The rear half of our waitress robot's bell skirt is also its service cover and comes off backward. Heights are from the floor.

It continues the front half's outline: radius 284 mm at the hem, 297 mm at 160 mm up, 85 mm at the waist. The seam runs through the robot's axis. Pins there enter a rib bonded inside each of this part's edges and locate it, so its screws must only clamp. The torso starts at 923.5 mm; keep 25 mm off the floor.

Threads wait behind it: two M5 at 50 mm up, 62 degrees to either side of the rear, and two M4 at 914 mm, 45 degrees to either side. Inside are a 66 mm loudspeaker with a 54 mm opening at 700 mm, an M16 charging socket at 160 mm, and a breaker and plug at about 330 to 400 mm that a hand must reach. A separate lid covers that access, with M4 screws at 250 and 410 mm, 224 mm apart. 200 a year.

At 200 a year, a shell 900 mm high suits vacuum forming: one sheet of ABS over one tool, then routing, drilling and paint. The wall is 4 mm once formed. The half round alone has π/2 times the area of the flat sheet over it, so the sheet must start more than 6 mm thick. A half-round bell leaves its tool in one backward pull, recessed hem included.

The pins locate the shell, so its screw holes are wide: 8.5 mm for the M5 screws in the hem and 7 mm for the M4 screws at the waist, to be used under washers. Tight holes would fight the pins. Each edge stops 0.09 mm short of the seam's plane.

The access opening is 200 mm square with 20 mm corners, centred 330 mm up. The lid's screws lie 12 mm outside its edges, in 5.6 mm holes for heat-set inserts. Nineteen 4 mm holes form a hexagon 44 mm across, inside the loudspeaker's opening. A 16 mm hole takes the charging socket.

The part in CadQuery (millimetres):

```python
"""Skirt back."""

import math
import cadquery as cq

SIDES = (1, -1)
INSERT_HOLE = {4: (5.6, 10), 5: (6.4, 12), 6: (8, 14)}  # for standard brass heat-set inserts: diameter, depth
GLUE, PARTING = 0.1, 0.09  # bond line; each half of a shell ends this short of the parting plane
TRIM = 22
HEM_Z, HEM_R, HEM_TOP, HEM_BLEND, BELL_Z = 25, 284, 66, 12, 80
WAIST_Z, WAIST_R, COLLAR_Z, SKIRT_WALL = 923, 85, 908, 4
BELL = [(295, 92), (297, 160), (290, 250), (277, 340), (259, 430), (235, 520), (209, 600), (177, 690), (143, 770), (113, 835), (92, 880), (WAIST_R, COLLAR_Z)]  # radius, height
SPEAKER_Z = 700
GRILLE_D = 4
GRILLE_PITCH = 10
HATCH_Z = 330
HATCH_SIZE = 200
HATCH_R = 20
HATCH_LAP = 24
HATCH_SCREW_RISE = 80
CHARGE_Z, CHARGE_D = 160, 16
COVER_ANGLES = (28, 152)
HEM_SCREW_Z = 50
FLOAT_HOLE = {4: 7, 5: 8.5}
RING_D = 161.8
COLLAR_SCREW_Z = 914
WAIST_SCREW_ANGLES = (135, 225)

CURVE = cq.Edge.makeSpline([cq.Vector(r, z, 0) for r, z in BELL], tangents=[cq.Vector(0.06, 1, 0), cq.Vector(0, 1, 0)])


def sin(degrees):
    return math.sin(math.radians(degrees))


def rod(plane, d, start, end, angle=0, points=((0, 0),)):
    """Round bars along a plane's normal, turned about the skirt's axis by an angle."""
    bars = cq.Workplane(plane).workplane(offset=start).pushPoints(points).circle(d / 2).extrude(end - start)
    return bars.rotate((0, 0, 0), (0, 0, 1), angle)


def bell_flank(inset):
    """Points (radius, z) up the bell, closer toward the waist, moved inward by inset."""
    spots = [1 - (1 - k / 40) ** 1.5 for k in range(41)]
    return [(p.x - inset * t.y, p.y + inset * t.x) for p, t in ((CURVE.positionAt(s), CURVE.tangentAt(s)) for s in spots)]


def bell(inset):
    """The skirt as a solid: hem band, bell and waist collar."""
    flank = bell_flank(inset)
    ledge = inset * math.tan(math.atan2(BELL[0][0] - HEM_R, BELL_Z - HEM_TOP) / 2)
    hem = (
        cq.Workplane("XZ")
        .polyline([
            (0, HEM_Z - TRIM),
            (HEM_R - inset, HEM_Z - TRIM),
            (HEM_R - inset, HEM_TOP + ledge),
            (BELL[0][0] - inset, BELL_Z + ledge),
            flank[0],
            (0, flank[0][1]),
        ])
        .close()
        .revolve(360, (0, 0, 0), (0, 1, 0))
        .edges(cq.selectors.NearestToPointSelector((0, 0, HEM_TOP + ledge)))
        .fillet(HEM_BLEND + inset)
        .edges(cq.selectors.NearestToPointSelector((0, 0, BELL_Z + ledge)))
        .fillet(HEM_BLEND - inset)
    )
    body = cq.Solid.makeLoft([cq.Wire.makeCircle(r, cq.Vector(0, 0, z), cq.Vector(0, 0, 1)) for r, z in flank])
    top_r, top_z = flank[-1]
    collar = cq.Workplane("XY", origin=(0, 0, top_z)).circle(top_r).extrude(WAIST_Z + TRIM - top_z)
    return cq.Workplane(obj=body).union(hem).union(collar)


def on_bell(z):
    """The tangent plane at the front of the skirt; its normal points out and its y up."""
    low, high = 0.0, 1.0
    for _ in range(40):
        middle = (low + high) / 2
        if CURVE.positionAt(middle).y < z:
            low = middle
        else:
            high = middle
    p, t = CURVE.positionAt(low), CURVE.tangentAt(low)
    return cq.Plane(origin=(0, -p.x, z), xDir=(1, 0, 0), normal=(0, -t.y, -t.x))


def grille():
    """Nineteen sound holes in a hexagon."""
    return [(GRILLE_PITCH * (i + j / 2), GRILLE_PITCH * j * sin(60))
            for i in range(-2, 3) for j in range(-2, 3) if abs(i + j) < 3]


half = (
    cq.Workplane("XY")
    .box(800, 400 - PARTING, WAIST_Z - HEM_Z, centered=(True, False, False))
    .translate((0, PARTING, HEM_Z))
)
shell = bell(0).intersect(half).cut(bell(SKIRT_WALL))

hatch = (
    cq.Workplane("XZ", origin=(0, 0, HATCH_Z))
    .rect(HATCH_SIZE, HATCH_SIZE)
    .extrude(-400)
    .edges("|Y")
    .fillet(HATCH_R)
)

holes = [
    rod(on_bell(SPEAKER_Z), GRILLE_D, -10, 5, 180, grille()),
    rod(on_bell(CHARGE_Z), CHARGE_D, -10, 5, 180),
]

# The four places of the hatch's screws
for z in (HATCH_Z - HATCH_SCREW_RISE, HATCH_Z + HATCH_SCREW_RISE):
    seat = on_bell(z)
    swing = math.degrees(math.asin((HATCH_SIZE + HATCH_LAP) / 2 / -seat.origin.y))
    holes += [rod(seat, INSERT_HOLE[4][0], -10, 5, 180 + side * swing) for side in SIDES]

# Where a screw draws the skirt's back to each M5 thread behind the hem
hem_seat = cq.Plane(origin=(HEM_R - SKIRT_WALL - GLUE, 0, HEM_SCREW_Z), xDir=(0, 1, 0), normal=(1, 0, 0))
holes += [rod(hem_seat, FLOAT_HOLE[5], -5, 10, angle) for angle in COVER_ANGLES]

# Where two screws draw the skirt's back to the M4 threads behind the waist
waist_seat = cq.Plane(origin=(0, -RING_D / 2, COLLAR_SCREW_Z), xDir=(1, 0, 0), normal=(0, -1, 0))
holes += [rod(waist_seat, FLOAT_HOLE[4], -5, 10, angle) for angle in WAIST_SCREW_ANGLES]

result = shell.cut(hatch)
for hole in holes:
    result = result.cut(hole)
```
